A robot's touch display is a cover glass with a panel bonded behind it. It needs a frame that holds it in a plastic housing and lets it be taken out for repair. Datum: the housing's back face on the centreline; z toward the user.
1. Glass: 291 × 207 mm, back at z = 25. Panel: 229 × 149 × 4 mm, centred on the glass. Together 0.48 kg.
2. Housing: pocket 284 × 200 mm with 42 mm corners, rim at z = 24.6. Inside, four seats at z = 5.5 lie on a 252 × 120 mm pattern.
3. Tapping screws of 2.9 mm come through these seats from behind and reach 7 mm beyond them.
4. No screw may show from the front.
5. Fingers press on the glass all day, indoors.
6. 150 a year.

The frame is thin and wide and carries four long posts. At 150 a year I print it in PA12 powder, which needs no mould and takes tapping screws.

The plate is 3 mm thick and 283.2 × 199.2 mm, so it drops into the pocket with 0.4 mm all round. Its 231 × 151 mm window leaves the panel 1 mm on each side. The rim between is 24 to 26 mm wide and gives the glass a broad surface to be glued to, so nothing has to grip it from the front.

Four posts, 8 mm across, reach back from the plate to the seats at z = 5.5. They set the front face at z = 25, 0.4 mm above the housing's rim, so finger pressure goes down the posts and the glass never touches the rim. Each post has a 2.3 mm pilot hole, 10 mm deep, for a screw from behind. Undoing four screws brings glass, panel and frame out together.

The model, in OpenSCAD:

```openscad
// Screen bezel.

$fn = 96;

PILOT = 2.3;  // for a 2.9 screw
SCREEN_W = 292;
SCREEN_H = 208;
SCREEN_R = 46;
SCREEN_T = 25;
LCD = [229, 149];
// the glass comes off with its bezel
BEZEL_T = 3;
BEZEL_GAP = 0.4;
BEZEL_SCREWS = [252, 120];
BEZEL_SEAT = 5.5;

inset = 4 + BEZEL_GAP;
eps = 0.01;

// The four corners of a hole pattern.
module grid(size) {
    for (j = [-1, 1], i = [-1, 1])
        translate([i * size[0] / 2, j * size[1] / 2])
            children();
}

module rounded_rectangle(w, h, r) {
    offset(r = r)
        square([w - 2 * r, h - 2 * r], center = true);
}

module bezel() {
    difference() {
        union() {
            translate([0, 0, SCREEN_T - BEZEL_T])
                linear_extrude(BEZEL_T)
                    difference() {
                        rounded_rectangle(SCREEN_W - 2 * inset, SCREEN_H - 2 * inset,
                                          SCREEN_R - inset, $fn = 192);
                        rounded_rectangle(LCD[0] + 2, LCD[1] + 2, 1);
                    }
            grid(BEZEL_SCREWS)
                translate([0, 0, BEZEL_SEAT])
                    cylinder(r = 4, h = SCREEN_T - BEZEL_SEAT);
        }
        grid(BEZEL_SCREWS)
            translate([0, 0, BEZEL_SEAT - eps])
                cylinder(d = PILOT, h = 10 + eps);
    }
}

bezel();
```
